- Carries one fixed rear wheel of a workshop engine stand; two per stand, 8,000 a year.
- The wheel is 75 mm across and 30 mm wide at the hub, with a plain greased bore of 12.7 mm and a hub 24 mm across. It needs about 0.5 mm of end play.
- A washer, 13 mm bore and 2.5 mm thick, goes outside the wheel. The wheel must come off for replacement.
- The axle is welded to the flat underside of a square steel tube, 47.5 mm above the floor. The tube ends 8 mm short of the axle's wheel seat (datum), and its underside is free for 80 mm inboard.
- Load: up to 2.0 kN upward at the wheel's middle, on an uneven floor with the engine off balance.
- Wet floors, oil and grit.

The wheel's centre is 37.5 mm up and the tube 47.5 mm, so a bar 20 mm in diameter touches the tube with its top and needs no packing. I turn the axle from weldable S355 bar.

The journal is 12 mm, which leaves 0.7 mm in the wheel's bore. At the shoulder, 2.0 kN × 15.5 mm over 170 mm³ is 182 MPa. The shoulder itself locates the wheel. Behind it, 8 mm of bar bridges the gap to the tube and 35 mm lies under it for the weld.

A standard circlip holds washer and wheel, and comes off with pliers. Its groove starts 33 mm out: 0.5 of play, 30 of wheel and 2.5 of washer. It lies outside the loaded length, so it doesn't weaken the journal. Nearly 5 mm of bar remains beyond it. The ends and the shoulder's rim are chamfered by 0.5 mm.

CAD program (FreeCAD, mm):

```python
"""Stub axle. The shoulder lies on z = 0; the journal points up."""

import FreeCAD as App
import Part
from FreeCAD import Vector

WHEEL_W = 30
WHEEL_PLAY = 0.5
AXLE_D, AXLE_SEAT, AXLE_OUT, JOURNAL_D, JOURNAL_L = 20, 35, 8, 12, 39
GROOVE_D = 11.5
GROOVE_W = 1.1
EDGE = 0.5
WASHER = {12: (13, 24, 2.5), 14: (15, 28, 2.5)}
GROOVE_AT = WHEEL_PLAY + WHEEL_W + WASHER[12][2]

journal = Part.makeCylinder(JOURNAL_D / 2, JOURNAL_L)
top_edges = [e for e in journal.Edges if e.BoundBox.ZMin > JOURNAL_L / 2]
journal = journal.makeChamfer(EDGE, top_edges)

groove_base = Vector(0, 0, GROOVE_AT)
groove = Part.makeCylinder(AXLE_D / 2, GROOVE_W, groove_base).cut(
    Part.makeCylinder(GROOVE_D / 2, GROOVE_W, groove_base)
)

axle_length = AXLE_SEAT + AXLE_OUT
axle = Part.makeCylinder(AXLE_D / 2, axle_length, Vector(0, 0, -axle_length))
round_edges = [e for e in axle.Edges if isinstance(e.Curve, Part.Circle)]
axle = axle.makeChamfer(EDGE, round_edges)
axle = axle.fuse(journal).cut(groove).removeSplitter()

result = axle
Part.show(result)
```
